At the end of a lamp's pull chain, fingers need something to find and hold. The chain is brass: 3.2 mm beads, 4.6 mm apart, joined by 0.8 mm links. Its other end is already inside the switch when this part goes on, and the last bead is too big to squeeze through anything tight, so fit it from the side, by hand and without a tool. It must then stay on by itself and hang straight under the chain.

A normal pull is about 10 N. The worst is a 90 N yank, all of it on the last bead. The part hangs in view beside copper-coloured metal, indoors, and gets touched every day, so no sharp edges. 50,000 a year; it should cost next to nothing.

A small hollow bell does this with very little metal: C260 brass, 0.46 mm thick, drawn in three stages on an eyelet press. It is 10 mm across and 8 long, with a domed crown and a mouth flared to 13, which gives the fingers a lip to pull on. Tumbling takes off sharp edges.

The last bead sits inside the crown, over a 1.8 mm hole that it cannot pass. To get it there, one side is slit from rim to crown. The slit is 0.7 wide at the rim and 0.9 at the centre. The 0.8 link therefore snaps in through the rim, then hangs free, and does not fall out again.

In a 90 N yank the bead tries to punch through the hole's edge, less the slit: (π × 1.8 − 0.9) × 0.46 = 2.2 mm², or 41 MPa in shear. Whether the slit crown spreads under that pull is to be tested.

The part in CadQuery (millimetres):

```python
"""Bell pull."""

import cadquery as cq

RUN = 0.2
PULL_D, PULL_MOUTH, PULL_L, PULL_T = 10, 13, 7.5, 0.46
PULL_LIP_R, PULL_END_R = 1.3, 4.5
PULL_SNAP = 0.7
PULL_SLIT = 0.9
PULL_HOLE = 1.8

rim = PULL_MOUTH / 2 + RUN
wall = PULL_D / 2
lip_x, lip_z = wall + PULL_LIP_R, PULL_L - PULL_LIP_R
end_x = wall - PULL_END_R

# Section of sheet PULL_T thick, inside the line of the pull
pull = (
    cq.Workplane("XZ")
    .moveTo(PULL_MOUTH / 2, PULL_L)
    .lineTo(lip_x, PULL_L)
    .tangentArcPoint((wall, lip_z), relative=False)
    .lineTo(wall, PULL_END_R)
    .tangentArcPoint((end_x, 0), relative=False)
    .lineTo(0, 0)
    .lineTo(0, PULL_T)
    .lineTo(end_x, PULL_T)
    .tangentArcPoint((wall - PULL_T, PULL_END_R), relative=False)
    .lineTo(wall - PULL_T, lip_z)
    .tangentArcPoint((lip_x, PULL_L + PULL_T), relative=False)
    .lineTo(PULL_MOUTH / 2, PULL_L + PULL_T)
    .close()
    .revolve(360, (0, 0, 0), (0, 1, 0))
)

hole = cq.Workplane("XY").circle(PULL_HOLE / 2).extrude(PULL_L, both=True)

slit = (
    cq.Workplane("XY")
    .polyline([(0, -PULL_SLIT / 2), (rim, -PULL_SNAP / 2), (rim, PULL_SNAP / 2), (0, PULL_SLIT / 2)])
    .close()
    .extrude(PULL_L + PULL_T)
)

result = pull.cut(hole).cut(slit)
```
